In a prosthetic knee, a link swings 45 degrees on this axle at every step. The link's two bronze bushes have a 10.01 mm bore and reach from 1 to 11 mm on either side of the middle. Outside them stand two steel ears, from 11 to 23 mm on either side, bored 10.00 mm on the right and 9.95 mm on the left; the axle goes in from the right, must sit without play in both ears, and mustn't stand out beyond them. An M4 set screw comes down through each ear, 17 mm from the middle, as a safeguard against creeping sideways. The worst load is 6.8 kN across the axle. There are no seals against rain and grit. The yearly need is 2,000.

Half the 6.8 kN goes to each ear. Taken from the bush's middle to the ear's middle, that bends the axle with 3.4 kN × 11 mm, or about 385 MPa at 9.97 mm diameter. This calls for a solid, hardened axle; stainless 420 also gives the bushes a hard, rust-resistant surface. It is turned, hardened and ground.

The unequal bores lead to two diameters. The shaft is 9.97 mm: it passes freely through the right ear, runs with 0.04 mm clearance in the bushes and is 0.02 mm tight in the left ear. A 10.02 mm head, which begins just outside the link, is as tight in the right ear. So the shaft scrapes neither the right bore nor the bushes on its way in; only the head is pressed along the right bore, over its own seat. Retaining compound helps both seats.

At 44.4 mm long, the ends lie 0.8 mm inside the ears. Two flats, 5 mm long and 4.1 mm from the axis, take the set screws, which carry no working load.

The model, in build123d:

```python
"""Lower rear axle. It lies along z with its middle at the origin; +z is the knee's right, and +x, where the flats are, is up."""

from build123d import *

PIVOT_BORE, AXLE_D = 10, 9.97
PRESS = 0.02  # every axle is this tight in its seats
COLLAR_T = 1
END_PLAY = 0.1
REAR_W = 20
FORK_W = REAR_W + 2 * COLLAR_T + END_PLAY
LEAD_IN = 0.4
LOWER_EAR_W = 46
LOWER_SET_X = 17
LOWER_AXLE_SUNK = 0.8
AXLE_HEAD_D, AXLE_HEAD_X = PIVOT_BORE + PRESS, FORK_W / 2 + 0.4  # a rear axle passes freely through the right ear, which grips only its head
AXLE_SEAT = 4.1
AXLE_SEAT_W = 5


def rear_axle(length):
    """A solid axle that is pressed into both ears, with retaining compound; its head lies toward +z."""
    r, head, end = AXLE_D / 2, AXLE_HEAD_D / 2, length / 2
    return turned((0, -end), (r - LEAD_IN, -end), (r, LEAD_IN - end), (r, AXLE_HEAD_X - LEAD_IN), (head, AXLE_HEAD_X), (head, end - LEAD_IN), (head - LEAD_IN, end), (0, end))


def turned(*points):
    with BuildPart() as part:
        with BuildSketch(Plane.XZ):
            Polygon(*points, align=None)
        revolve(axis=Axis.Z)
    return part.part


with BuildPart() as axle:
    add(rear_axle(LOWER_EAR_W - 2 * LOWER_AXLE_SUNK))
    with Locations((AXLE_SEAT, 0, LOWER_SET_X), (AXLE_SEAT, 0, -LOWER_SET_X)):
        Box(2, AXLE_D, AXLE_SEAT_W, align=(Align.MIN, Align.CENTER, Align.CENTER), mode=Mode.SUBTRACT)

result = axle.part
```
